- Job: one of three feet of a motion platform's base. It joins the base's members and ties them to a concrete floor. 300 a year, indoors.
- Datum: the machine's axis; y runs outward through the foot, x sideways.
- On its top face are welded:
  - a box spoke 120 wide along y, ending at y = 800;
  - two channel beams 124 wide, square to lines at 60° either side of y. Their faces lie 580 and 704 from the axis, and their ends reach x = ±134 to ±241, y = 928 to 990;
  - two leaning tubes of 76 diameter, centred at x = ±82, y = 1,025.
- Each tube brings the thrust of a leg: up to 5.4 kN, push or pull, at up to about 67° to the floor in a ride.
- Two M12 floor anchors, reached from above, hold the foot.
- A rubber pad lies underneath.
- One foot also carries a step's wall, to y = 1,073.

Everything stands on one flat face, so a flat plate does the job: S235, laser cut, 12 mm thick, welded and coated with the base.

The outline follows the members and leaves a ledge for the weld: 8 mm outside the beams, 12 inside them and 25 each side of the spoke. The spoke overlaps the plate by 100 mm. The outer edge lies at y = 1,075, just beyond the leaning tubes and the step's wall. Corners are rounded to 6.

The anchors go through 14 mm holes at x = ±180, y = 1,045, clear of the tubes, with their centres at least 30 from any edge. If both legs pull at their peak, each anchor holds 5.4 × 0.92 = 5.0 kN. Over the 55 mm from tube to anchor, and taking a strip 100 wide, that gives 5,000 × 55 / 2,400 mm³, about 115 MPa.

The model, in CadQuery:

```python
"""Corner plate. The foot points to -y here: the brief's y is the program's -y."""

from math import cos, radians, sin
import cadquery as cq

PAD_T, BASE_Z, CORNER_OUT, CORNER_IN, CORNER_R = 8, 20, 1075, 700, 6
ANCHOR_D, ANCHOR_AT = 14, (180, -1045)  # the site's M12 floor anchors
BEAM_OUT = 704
BEAM_IN = 580
SPOKE_W = 120


def sind(a):
    return sin(radians(a))


def cosd(a):
    return cos(radians(a))


def both(*points):
    """A symmetric outline from its right half."""
    return [*points, *[(-x, y) for x, y in reversed(points) if x]]


def beam_point(out, along):
    """A point beside the beam that leaves a corner to its right, in the corner's frame."""
    return out * sind(60) - along * cosd(60), -out * cosd(60) - along * sind(60)


CORNER_HALF = (BEAM_OUT + 8 - CORNER_OUT * cosd(60)) / sind(60)
CORNER_OUTLINE = both((CORNER_HALF, -CORNER_OUT), beam_point(BEAM_OUT + 8, 605), beam_point(BEAM_IN - 12, 605), (SPOKE_W / 2 + 25, -CORNER_IN))
ANCHORS = both(ANCHOR_AT)

thickness = BASE_Z - PAD_T
result = (
    cq.Workplane("XY")
    .polyline(CORNER_OUTLINE)
    .close()
    .extrude(thickness)
    .edges("|Z")
    .fillet(CORNER_R)
    .faces(">Z")
    .workplane(origin=(0, 0, 0))
    .pushPoints(ANCHORS)
    .hole(ANCHOR_D)
)
```
